This piece closes the rear of a deep drawer box in a wardrobe. It fits between two sides that are 381 mm apart, 224 mm high and 12 mm thick. A 3 mm bottom sheet has its underside 15 mm above the box's lower edge and must be held along its rear edge. The sides have 4 mm countersunk holes at heights of 40 and 202 mm, 6 mm behind this piece's inner face. The drawer carries 80 N of clothes spread over the sheet, of which this piece sees 40 N at most, plus knocks when the drawer is shut hard. Yearly need is 20,000, two for each wardrobe.

With so little load, the thickness only has to take a groove and a screw in the end. I use 12 mm foil-wrapped MDF strip, cut to 381 mm and 224 mm high, so the top edge needs no banding.

The groove is 3.5 mm wide for the 3 mm sheet and 5 mm deep, which leaves 7 mm of board behind it.

Each end has two 2.5 mm pilot holes, 20 mm deep, in the middle of the thickness. A 3.5 × 30 mm screw through a 12 mm side reaches 18 mm in, with 4.25 mm of board on either side of it. The pilots keep it from splitting the MDF.

The model, in FreeCAD:

```python
"""Deep drawer back."""

import FreeCAD as App
import Part
from FreeCAD import Vector

WIDTH = 1350
BOARD = 15
INNER = WIDTH - 2 * BOARD
BAY = (INNER - 2 * BOARD) / 3
EDGE_BORE_L = 20
PILOT_D = 2.5
BOX_T = 12
SIDE_ROOM = 12.5
GROOVE_W = 3.5
GROOVE_D = 5
BOX_W = BAY - 2 * SIDE_ROOM
DEEP_BOX_H = 224
BOX_GROOVE_Z = 15
BOX_FIX_LOW, BOX_FIX_TOP = 40, 22
BOTH = (-1, 1)


def box_fix_z(height):
    return BOX_FIX_LOW, height - BOX_FIX_TOP


height = DEEP_BOX_H

half = BOX_W / 2 - BOX_T
back = Part.makeBox(2 * half, BOX_T, height, Vector(-half, 0, 0))
groove = Part.makeBox(2 * half, GROOVE_D, GROOVE_W, Vector(-half, 0, BOX_GROOVE_Z))
back = back.cut(groove)

for s in BOTH:
    pilots = [
        Part.makeCylinder(PILOT_D / 2, EDGE_BORE_L, Vector(s * half, BOX_T / 2, z), Vector(-s, 0, 0))
        for z in box_fix_z(height)
    ]
    back = back.cut(pilots)

result = back
Part.show(result)
```
